Datum: pivot centre at mid-thickness; +y to the tips, +x to this lever's handle, +z to the front.

- Job: one half of a plier-type toenail nipper. Its jaw, at −x, cuts against the rear lever's.
- Rear lever: a plate of 8.8 mm radius fills z −3.25 to 0. Outer faces are flush at z ±3.25. The edges meet at x = 0, y 12 to 30, in a front face hollowed by a 25° arc. Opening: at least 35°.
- Rivet: 4.97 mm journal; 90° head, 6.3 mm across, flush in front.
- Handle socket: y −31 to −72, along a line through x = 1.475 at the pivot, 16° outward. It tapers from 5.25 x 6.8 mm at y −37 to 4.55 x 6.1; wall ribs stand 0.44 mm in.
- A spring's roller runs on the shank's inside, y −16 to −20, with 7.5 N.
- Load: 150 N at y −80, nail anywhere along the edge.
- Damp, alcohol, resharpening.
- 200,000 a year.

The edge must hold in a damp room, so I take stainless 420, drop forged, milled soft, hardened to 50 HRC and then ground.

The rear plate takes half the joint, which leaves me 3.25 mm. My lap pocket has a radius of 9.3 mm, 0.5 mm clear of that plate. 

The bite lies at most 1.6 mm from the middle of my plate and twists the jaw little, so the relief notch behind the heel can go right through. The bevel grows from 45° at the heel to 65° at the point; even so, a bite 1 mm from the end of a 0.5 mm wide tip bends the point for good from about 125 N at the hand, 25 N short of the 150 N load. So my tip is 1 mm wide: the weakest section, 3 to 4 mm behind it, gains half in section modulus, and the point stands about 190 N. The forging's outer side lies at x −2.4 at y 28.5 and at x −2.3 at y 32; with 0.5 mm less, its skin would stay on the wider point. I ask the rear lever's designer for the same 1 mm tip, from the same forging. The bevel runs out at the heel in a 1.5 mm radius, to spare the root a sharp corner.

The shank is 4.7 mm wide and flat inside for the roller. The tang tapers from 4.45 x 6 to 3.75 x 5.3 mm, so the ribs grip it and epoxy fills the 0.4 mm round it and its notches.

The part in FreeCAD (millimetres):

```python
"""Front lever."""

import FreeCAD as App
import Part
from FreeCAD import Vector
from math import cos, degrees, radians, sin, tan

THICK = 6.5
TIP, HEEL = 30, 12  # ends of the cutting edge
TIP_WIDTH = 1  # the points are left blunt, so that they stand a full squeeze
CHEEK, HIP = (6.1, 10), -12.5  # the joint's straight side runs from this point to this y
PLATE_R, PLATE_CORNER = 8.8, 1.2
LAP_R = 9.3
LAP_FILLET = 0.4  # at the foot of the lap's shoulders
INSIDE_R = 1.3  # relief notch and crotch
BLADE_ARC = 25  # the edge is hollow by this angle
BACK_ANGLE = 14  # slope of the jaw's back
BEVEL, POINT_BEVEL = 45, 65  # wedge of the edge at its heel; it grows stouter toward the narrow point
BEVEL_START = -0.01  # as a share of the edge: the bevel runs out in the relief notch
RUN_OUT = 1.5  # radius between the bevel and the wall where it starts
LAND = 0.02  # width of the honed edge
HEEL_GAP = 0.02  # the points meet first, and a little more squeeze shuts the heels; only the edges stop the stroke
LEAD = degrees(HEEL_GAP / 2 / (TIP - HEEL))
SHANK_ANGLE = 16
SHANK_X, SHANK_W = 1.35, 4.7  # where its axis passes the pivot; width
SHANK_START = -15
SHANK_END, TANG_START, TANG_END = -33, -37, -72
TANG = [(SHANK_W, 6, 1.5, 2.4), (4, 5.3, 1.5, 1.8)]  # at its start and end
KEYS, KEY_R, KEY_DEPTH = (-46, -60), 3, 0.5  # notches that lock the epoxy
FORGE_DRAFT, FORGE_THICK, FORGE_R = 5, 7.1, 1
FORGE_HEAD = [(32, -2.3, 0.7), (28.5, -2.4, 0.7), (23, -4.2, 0.7), (17, -5.9, 0.7), (11, -6.7, 0.7), (9, -6.8, 3), (6, -7, 7), (-5.5, -7.6, 7.6),
              (-8.5, -4.3, 7.7), (-10.5, 0.8, 7.8), (-12, 1.6, 8)]  # y, left, right
FORGE_SHANK, SHANK_STOCK = (SHANK_W, FORGE_THICK, FORGE_R, 3.2), 0.6
HEAD_D = 6.5
BORE_D = 5
SOCKET_FIT, GLUE = 0.15, 0.4  # epoxy gap to the shank's milled side, and to the forged faces

HOLLOW_R = (TIP - HEEL) / 2 / sin(radians(BLADE_ARC / 2))
HOLLOW_AXIS = (TIP + HEEL) / 2, THICK / 2 + HOLLOW_R * cos(radians(BLADE_ARC / 2))  # y, z

X, Y, Z = Vector(1, 0, 0), Vector(0, 1, 0), Vector(0, 0, 1)


def polygon(points):
    return Part.Face(Part.makePolygon(points + points[:1]))


def slot(start, end, width):
    """A face in the XY plane with round ends, which reach these y."""
    r = width / 2
    low, high = start + r, end - r
    return Part.Face(Part.Wire([
        Part.LineSegment(Vector(r, low, 0), Vector(r, high, 0)).toShape(),
        Part.Arc(Vector(r, high, 0), Vector(0, end, 0), Vector(-r, high, 0)).toShape(),
        Part.LineSegment(Vector(-r, high, 0), Vector(-r, low, 0)).toShape(),
        Part.Arc(Vector(-r, low, 0), Vector(0, start, 0), Vector(r, low, 0)).toShape(),
    ]))


def shank_x(y):
    return SHANK_X - y * tan(radians(SHANK_ANGLE))


def shank_row(y, section, stock=0):
    """y, left, right, thickness and corner radii of a section on the shank's axis, with stock on its inner side."""
    return y, shank_x(y) - section[0] / 2 - stock, shank_x(y) + section[0] / 2, *section[1:]


def tang_row(y):
    share = (y - TANG_START) / (TANG_END - TANG_START)
    return shank_row(y, [start + (end - start) * share for start, end in zip(*TANG)], SOCKET_FIT - GLUE)


def forge_section(y, left, right, thick, r_left, r_right):
    """The outline of the blank at y, drafted both ways from z = 0."""
    z = thick / 2
    draft = radians(FORGE_DRAFT)
    lean = z * tan(draft)
    turn = radians(90 - FORGE_DRAFT)

    def corner(x, r, side, up):
        """Three points of the rounded corner, from the drafted side to the flat."""
        inset = r * tan(turn / 2)
        return [
            Vector(x + side * (r * cos(a) - inset), y, up * (z - r + r * sin(a)))
            for a in (draft, draft + turn / 2, draft + turn)
        ]

    paths = [
        [Vector(left, y, 0)],
        corner(left + lean, r_left, -1, -1),
        corner(right - lean, r_right, 1, -1)[::-1],
        [Vector(right, y, 0)],
        corner(right - lean, r_right, 1, 1),
        corner(left + lean, r_left, -1, 1)[::-1],
    ]
    edges = []
    for path, following in zip(paths, paths[1:] + paths[:1]):
        if len(path) == 3:
            edges.append(Part.Arc(*path).toShape())
        edges.append(Part.LineSegment(path[-1], following[0]).toShape())
    return Part.Wire(edges)


def forging():
    """The blank of both levers, parted at z = 0."""
    rows = [(*row, FORGE_THICK, FORGE_R, FORGE_R) for row in FORGE_HEAD]
    rows += [shank_row(y, FORGE_SHANK, SHANK_STOCK) for y in (SHANK_START, SHANK_END)]
    rows += [tang_row(TANG_START), tang_row(TANG_END)]
    nose = rows[0][0]
    blank = Part.makeLoft([forge_section(*row) for row in rows], True, True)
    ends = (  # round ends
        slot(TANG_END + 0.1, nose - 0.1, FORGE_THICK + 1)
        .rotated(Vector(), Y, 90)
        .translated(X * -TIP)
        .extrude(X * (2 * TIP))
    )
    keys = [
        Part.makeCylinder(KEY_R, TIP, Vector(0, y, side * (tang_row(y)[3] / 2 + KEY_R - KEY_DEPTH)), X)
        for y in KEYS for side in (1, -1)
    ]
    return blank.common(ends).cut(keys)


def lever_outline():
    """The lever as milled all round; the cut passes clear of the shank's round side and of the tang."""
    inner = lambda y: Vector(shank_x(y) - SHANK_W / 2, y, 0)
    outer = lambda y: Vector(shank_x(y) + SHANK_W / 2 + 0.05, y, 0)
    up = Z * THICK

    # The side of the head runs on into an arc to the tip.
    cheek, tip = Vector(*CHEEK, 0), Vector(TIP_WIDTH, TIP, 0)
    along, chord = cheek - outer(HIP), tip - cheek
    bisector = along * (1 / along.Length) + chord * (1 / chord.Length)
    middle = cheek + bisector * (chord.Length / bisector.Length**2)
    half = Part.Face(Part.Wire([
        Part.makePolygon([Vector(0, HIP, 0), outer(HIP), cheek]),
        Part.Arc(cheek, middle, tip).toShape(),
        Part.makePolygon([tip, Vector(0, TIP, 0), Vector(0, HIP, 0)]),
    ])).extrude(up)
    head = half.fuse(half.mirror(Vector(), X)).removeSplitter()

    # The relief behind the heel of the edges.
    notch = slot(PLATE_R, HEEL, 2 * INSIDE_R).extrude(up)
    jaw = Part.makeBox(TIP, TIP, THICK, Vector(-TIP, 0, 0)).cut(notch)
    root = polygon([inner(0), inner(HIP), Vector(TIP, HIP, 0), Vector(TIP, 0, 0)]).extrude(up)  # root of the shank
    shank = polygon([inner(HIP), inner(TANG_END), outer(TANG_END), outer(HIP)]).extrude(up)
    lever = (
        Part.makeCylinder(PLATE_R, THICK)
        .fuse(jaw)
        .fuse(root)
        .common(head)
        .fuse(shank)
        .removeSplitter()
        .translated(Z * (-THICK / 2))
    )

    def corner(x, y):
        """The upright edge nearest to this point."""
        return min(lever.Edges, key=lambda edge: edge.CenterOfMass.distanceToPoint(Vector(x, y, 0)))

    lever = lever.makeFillet(INSIDE_R, [corner(INSIDE_R, -PLATE_R)])
    return lever.makeFillet(PLATE_CORNER, [corner(CHEEK[0], CHEEK[0]), corner(-CHEEK[0], -CHEEK[0])])


def hollow(share):
    """The cutting edge from heel to tip, as (y, z)."""
    angle = radians(BLADE_ARC * (share - 0.5))
    return HOLLOW_AXIS[0] + HOLLOW_R * sin(angle), HOLLOW_AXIS[1] - HOLLOW_R * cos(angle)


def wedge(share):
    """The bevel's angle to the face, at that share of the edge from its heel."""
    return BEVEL + (POINT_BEVEL - BEVEL) * share**2


def across(share, x, y):
    """A point in the plane square to the edge there: its origin is on the hollow's axis, and its y runs from there to the edge."""
    angle = radians(BLADE_ARC * (share - 0.5))
    return Vector(x, HOLLOW_AXIS[0] + y * sin(angle), HOLLOW_AXIS[1] - y * cos(angle))


def bevel_at(share, depth):
    """A point of the bevel in that plane, so far behind the land."""
    return -depth / tan(radians(wedge(share))), HOLLOW_R + LAND + depth


def jaw_waste():
    """What is cut from a jaw whose edge lies toward +z."""
    sections = []
    for share in [BEVEL_START + n / 8 for n in range(10)]:
        over, foot = bevel_at(share, -0.5), bevel_at(share, THICK + 1)
        sections.append(Part.makePolygon([across(share, *p) for p in (over, (over[0], foot[1]), foot, over)]))
    bevel = Part.makeLoft(sections, True, False, False, 8)
    wall = min(bevel.Faces, key=lambda face: face.CenterOfMass.y)
    bevel = bevel.makeFillet(RUN_OUT, [max(wall.Edges, key=lambda edge: edge.Length)])

    start, middle, end = [Vector(0, *hollow(share)) for share in (0, 0.5, 1 + 2 / BLADE_ARC)]
    face = (  # hollow face, swept about the pivot
        Part.Face(Part.Wire([
            Part.Arc(start, middle, end).toShape(),
            Part.makePolygon([end, Vector(0, end.y, THICK), Vector(0, HEEL, THICK), start]),
        ]))
        .revolve(Vector(), Z, 60)
        .rotated(Vector(), Z, -10)
    )
    back = (  # sloping back
        polygon([
            Vector(-PLATE_R, HEEL, -THICK / 2),
            Vector(-PLATE_R, HEEL + TIP, -THICK / 2),
            Vector(-PLATE_R, HEEL + TIP, -THICK / 2 + TIP * tan(radians(BACK_ANGLE))),
        ])
        .extrude(X * (2 * PLATE_R))
    )
    land = (  # land, set back toward the heel
        Part.makeBox(1, 2 * (TIP - HEEL + 1), 2 * THICK, Vector(0, HEEL - 1, -THICK))
        .rotated(Vector(0, TIP, 0), Z, -LEAD)
    )
    return bevel.fuse(face).fuse(back).fuse(land)


lap = Part.makeCylinder(LAP_R, THICK, Vector(0, 0, -THICK))
lap = lap.makeFillet(LAP_FILLET, [max(lap.Edges, key=lambda edge: edge.CenterOfMass.z)])

bore = Part.makeCylinder(BORE_D / 2, THICK, Vector(0, 0, -THICK / 2))
countersink = Part.makeCone(HEAD_D / 2, 0, HEAD_D / 2, Vector(0, 0, THICK / 2), Vector(0, 0, -1))

result = (
    lever_outline()
    .common(forging())
    .removeSplitter()
    .cut(lap)
    .cut(jaw_waste())
    .cut(bore)
    .cut(countersink)
)
Part.show(result)
```
